- Ends the swing of a robot arm just past a full turn, in both directions.
- It rocks 16° each way on a fixed 12 mm pivot, which lies radially, 184 mm from the swing axis. Heights below are from this pivot.
- It stands in a cast pocket, 33 mm wide radially. Round its foot the pocket is 46 mm long in the swing direction.
- When leaning, it rests on the pocket's edge at 60 mm.
- A 24 mm screw head on the turning frame strikes it at 110 mm. The frame's underside passes at 126 mm.
- Load: 16.3 kN at the screw head, without lasting damage.
- An overrun of about 750 J may ruin this part but not the casting round it.
- Yearly need: 1,500.

This part must carry the drive's full push and yet give way before the casting does. Soft S355 bends a long way without breaking, so the pin is parted from 30 mm peeled bar, cross-drilled and left unhardened.

Between the pocket's edge and the screw head the lever is about 44 mm along the leaning pin. The stress is 16.3 kN × 44 mm / 2,650 mm³ = 270 MPa, below the yield point of about 345. Beyond that it bends. It should take some 860 J, which is still to be tested.

The pin reaches 123 mm above the pivot. Its top corner swings through 124 mm and clears the frame by 2. Below the pivot 16 mm are enough to enclose the hole, and this foot can rock in the pocket without touching. The hole is 12.2 mm, so the pin falls over freely. Zinc keeps it from rusting fast.

The part in build123d (millimetres):

```python
"""Stop pin."""

import math
from collections import namedtuple
from build123d import *

LEAD_IN = 0.5
CENTRE = [(0, 0)]
CUT = Mode.SUBTRACT


def polar(radius, angle, centre=(0, 0)):
    return centre[0] + radius * math.cos(math.radians(angle)), centre[1] + radius * math.sin(math.radians(angle))


def ring(pcd, count, start=0, centre=(0, 0)):
    return [polar(pcd / 2, start + 360 * k / count, centre) for k in range(count)]


def swung(places, angle, centre=(0, 0)):
    """Spots or circles turned about the origin, then moved to a centre."""
    c, s = polar(1, angle)
    return [(centre[0] + a * c - b * s, centre[1] + a * s + b * c, *rest) for a, b, *rest in places]


def point(side, spot, level):
    """A spot is (y, z) across X, (x, z) across Y and (x, y) across Z; the level lies along that axis. An angle is the side +X, turned about Z; a rotation is +Z, turned by it."""
    a, b = spot
    if isinstance(side, Location):
        return (side * Pos(a, b, level)).position
    if not isinstance(side, str):
        return Vector(*swung([(level, a)], side)[0], b)
    return Vector({"X": (level, a, b), "Y": (a, level, b), "Z": (a, b, level)}[side[-1]])


def way(side):
    return point(side, (0, 0), -1 if side in ("-X", "-Y", "-Z") else 1)


def rising(side):
    """The way in which a side's levels grow."""
    return point(side, (0, 0), 1)


def plane(side, spot=(0, 0), level=0):
    return Plane(point(side, spot, level), point(side, (1, 0), 0), way(side))


def on(side, spot=(0, 0), level=0):
    """The place of a piece whose Z points to that side."""
    return plane(side, spot, level).location


def arcs(circles):
    """Start, middle and end of each arc of a taut band round circles (a, b, r), counter-clockwise; a negative radius is a hollow."""
    normals = []
    for (a, b, r), (c, d, s) in zip(circles, circles[1:] + circles[:1]):
        normals.append(math.degrees(math.atan2(d - b, c - a) - math.acos((r - s) / math.hypot(c - a, d - b))))
    found = []
    for (a, b, r), start, end in zip(circles, normals[-1:] + normals, normals):
        turn = (end - start) % 360 if r > 0 else -((start - end) % 360)
        found.append([polar(r, start + turn * part, (a, b)) for part in (0, 0.5, 1)])
    return found


def band(axis, circles, level):
    """The face inside that band, across an axis."""
    if len(circles) == 1:
        return Face(Wire.make_circle(circles[0][2], plane(axis, circles[0][:2], level)))
    corners = [[point(axis, p, level) for p in arc] for arc in arcs(circles)]
    edges = []
    for arc, following in zip(corners, corners[1:] + corners[:1]):
        if (arc[0] - arc[2]).length > 1e-6:
            edges.append(Edge.make_three_point_arc(*arc))
        edges.append(Edge.make_line(arc[2], following[0]))
    return Face(Wire(edges))


def pad(axis, circles, start, end, mode=Mode.ADD):
    extrude(band(axis, circles, start), end - start, dir=rising(axis), mode=mode)


def spun(axis, profile, spot=(0, 0), mode=Mode.ADD):
    """A revolve of a closed profile of (radius, level) or (radius, level, fillet)."""
    wire = Wire.make_polygon([point(axis, (spot[0] + p[0], spot[1]), p[1]) for p in profile])
    section = Face(wire)
    for r, level, *radius in profile:
        if radius:
            corner = section.vertices().sort_by_distance(point(axis, (spot[0] + r, spot[1]), level))[0]
            section = section.fillet_2d(radius[0], [corner])
    revolve(section, Axis(point(axis, spot, 0), way(axis)), mode=mode)


Cut = namedtuple("Cut", "kind name where d top floor cored pitch", defaults=[0])


def drilled(name, spots, d, top, floor):
    return Cut("drill", name, spots, d, top, floor, 0)


def pilot_hole(cut):
    """Diameter and full depth of the drilled hole under a cut."""
    depth = abs(cut.top - cut.floor)
    if cut.kind == "tap":
        return round(cut.d - cut.pitch, 1), depth + 3 * cut.pitch
    return round(cut.d, 1) - 0.15 if cut.kind == "ream" else cut.d, depth


def hole_tool(cut):
    """What a round cut takes away, from z = 0 downward."""
    r, depth = cut.d / 2, abs(cut.top - cut.floor)
    wall = [(r + LEAD_IN, 0), (r, -LEAD_IN), (r, -depth)] if cut.kind == "seat" else [(r, 0), (r, -depth)]
    tip = -depth
    if cut.kind in ("drill", "tap", "ream"):
        core, deep = pilot_hole(cut)
        wall += [(core / 2, -depth), (core / 2, -deep)] if deep > depth else []
        tip = -deep - core / 2 * math.tan(math.radians(20))
    return Solid.revolve(Face(Wire.make_polygon([(x, 0, z) for x, z in [(0, 0), *wall, (0, tip)]])), 360, Axis.Z)


def machine(cuts):
    """Takes the cuts of each side from the piece that is being built."""
    for side, listed in cuts.items():
        for cut in listed:
            if cut.kind in ("face", "pocket"):
                pad(side, cut.where, cut.top, cut.floor, CUT)
            elif cut.kind == "spigot":
                lead = math.copysign(LEAD_IN, cut.floor - cut.top)
                spun(side, [(cut.d / 2 - LEAD_IN, cut.top), (cut.d / 2, cut.top + lead), (cut.d / 2, cut.floor), (cut.cored / 2, cut.floor), (cut.cored / 2, cut.top)], mode=CUT)
            elif cut.kind == "chamfer":
                start, end = (point(side, spot, cut.top) for spot in cut.where)
                corners = [Plane(start, way(side), end - start).from_local_coords(p) for p in ring(2 * abs(cut.top - cut.floor), 4)]
                add(Solid.extrude(Face(Wire.make_polygon(corners)), end - start), mode=CUT)
            else:
                tool = hole_tool(cut)
                add([on(side, spot, cut.top) * tool for spot in cut.where], mode=CUT, clean=False)


def contour(steps, sign=1):
    """The (radius, z) corners of steps [z, d, z, d, ... z] with a lead-in on each edge; sign -1 for a bore."""
    levels, sizes, found = steps[::2], steps[1::2], []
    for k, d in enumerate(sizes):
        for end, inward in ((levels[k], 1), (levels[k + 1], -1)):
            beyond = sizes[:k] if inward > 0 else sizes[k + 1:]
            proud = d and all(size and sign * (d - size) > 2.5 * LEAD_IN for size in beyond)
            found += [(d / 2 - sign * LEAD_IN, end), (d / 2, end + inward * LEAD_IN)][::inward] if proud else [(d / 2, end)]
    return found


def stepped(outside, inside=None):
    """A turned shape along Z."""
    spun("Z", contour(outside) + contour(inside or [outside[0], 0, outside[-1]], -1)[::-1])


STOP_D = 30
STOP_PIVOT_Z = 50
STOP_TOP = 173
STOP_PIN_STEPS = [-16, STOP_D, STOP_TOP - STOP_PIVOT_Z]
STOP_PIN_HOLES = {"+X": [drilled("pivot", CENTRE, 12.2, STOP_D / 2, -STOP_D / 2)]}
outside = STOP_PIN_STEPS
inside = None
cuts = STOP_PIN_HOLES

with BuildPart() as piece:
    stepped(outside, inside)
    machine(cuts or {})

result = piece.part
```
